The plinth of a countertop seasoning dispenser: the cabinet is welded onto it, and stock pots stand on it. Measures are from the cabinet's middle (x), its front (y) and the counter (z).

- Top face at z 55.
- It fits between side walls whose inner faces are at x ±253.8. At the rear the walls turn inward, with an inside radius of 1.2, to an inner face at y 428.8.
- A rear sill, its inner face at y 428.5, laps it from z 47 up.
- Four foot brackets, 40 square, meet its underside at x ±215, y 45 and 405.
- Hide the brackets from front and rear, but stay 3 mm or more off the counter.
- A 10 kg pot in the middle may dip it 5 mm, without lasting set.
- Leaked sauce collects behind y 381, right of x -112, and must run out.
- Wet cleaning daily; 200 a year.

A pot, wet cleaning and welding to a steel cabinet point to one bent sheet of stainless 304, laser cut. I make it 1.5 mm thick and 507.6 mm wide, to fill the space between the walls.

Front and rear are folded down 50 mm, to 5 mm above the counter. These skirts hide the brackets and stiffen the long edges, and the rear one gives the sill a face to be welded to. Left as the laser cuts them, their lower edges could slice a hand that wipes along the plinth, so I have all cut edges brushed to a radius of 0.3 mm before the sheet is bent, while it lies flat and both its faces are easy to reach. The program draws these edges square, and asks for the brushing in a comment.

Taken as a plate held at its edges, 430 mm apart, the top dips 0.0134 x 100 N x 430² / 59,650 N mm = 4.2 mm under the pot. That is inside the 5 mm, though it can be felt.

The rear corners are notched 2 x 4 mm, because a square corner would foul the walls' bends. Three 10 mm holes at y 405, at x -70, 67 and 170, drain the wet side.

The part in build123d (millimetres):

```python
"""Base."""

import math
from build123d import *

WIDTH = 510
DEPTH = 430
WALL = 1.5  # all cut edges are brushed to a radius of 0.3 before the sheet is bent; drawn square
SKIN = 1.2
OUTER = WIDTH / 2
INNER = OUTER - SKIN
BASE_LOW = 5
BASE_TOP = 55
DRAINS = [(x, 405) for x in (-70, 67, 170)]
DRAIN_D = 10
Z = Vector(0, 0, 1)
UNDER = (Align.CENTER, Align.CENTER, Align.MAX)


def strip(points, t, r=None):
    """Section of a bent sheet. One face runs through the points; the metal lies to their left."""
    r, points = r or t, [Vector(*p) for p in points]
    ways = [(b - a).normalized() for a, b in zip(points, points[1:])]
    edges, ends = [], []
    for shift in (0, t):
        start = last = points[0] + Z.cross(ways[0]) * shift
        for corner, a, b in zip(points[1:], ways, ways[1:]):
            side, turn = math.copysign(1, a.cross(b).Z), math.acos(a.dot(b))
            radius = r + t * (side > 0)
            back = radius * math.tan(turn / 2)
            entry, leave = corner - a * back + Z.cross(a) * shift, corner + b * back + Z.cross(b) * shift
            edges += [Edge.make_line(last, entry), Edge.make_tangent_arc(entry, a, leave)]
            last = leave
        end = points[-1] + Z.cross(ways[-1]) * shift
        edges.append(Edge.make_line(last, end))
        ends.append((start, end))
    face = Face(Wire.combine(edges + [Edge.make_line(a, b) for a, b in zip(*ends)])[0])
    return face if face.normal_at().Z > 0 else -face


def holes(plane, spots, d, depth=4):
    """Punches through a sheet that lies at that plane; d is a diameter or a width and height."""
    with BuildPart() as punches:
        with BuildSketch(plane):
            with Locations(*spots):
                RectangleRounded(*d, min(min(d) / 2 - 0.5, 2)) if isinstance(d, tuple) else Circle(d / 2)
        extrude(amount=depth, both=True)
    return punches.part


with BuildPart() as base:
    with BuildSketch(Plane.YZ):
        add(strip([(DEPTH - WALL, BASE_LOW), (DEPTH - WALL, BASE_TOP), (0, BASE_TOP), (0, BASE_LOW)], WALL))
    extrude(amount=INNER, both=True)
    with Locations(*[(s * INNER, DEPTH - WALL, BASE_TOP) for s in (-1, 1)]):
        Box(4, 8, BASE_TOP, align=UNDER, mode=Mode.SUBTRACT)  # clears the walls' rear bends
    add(holes(Plane.XY.offset(BASE_TOP), DRAINS, DRAIN_D), mode=Mode.SUBTRACT)

result = base.part
```
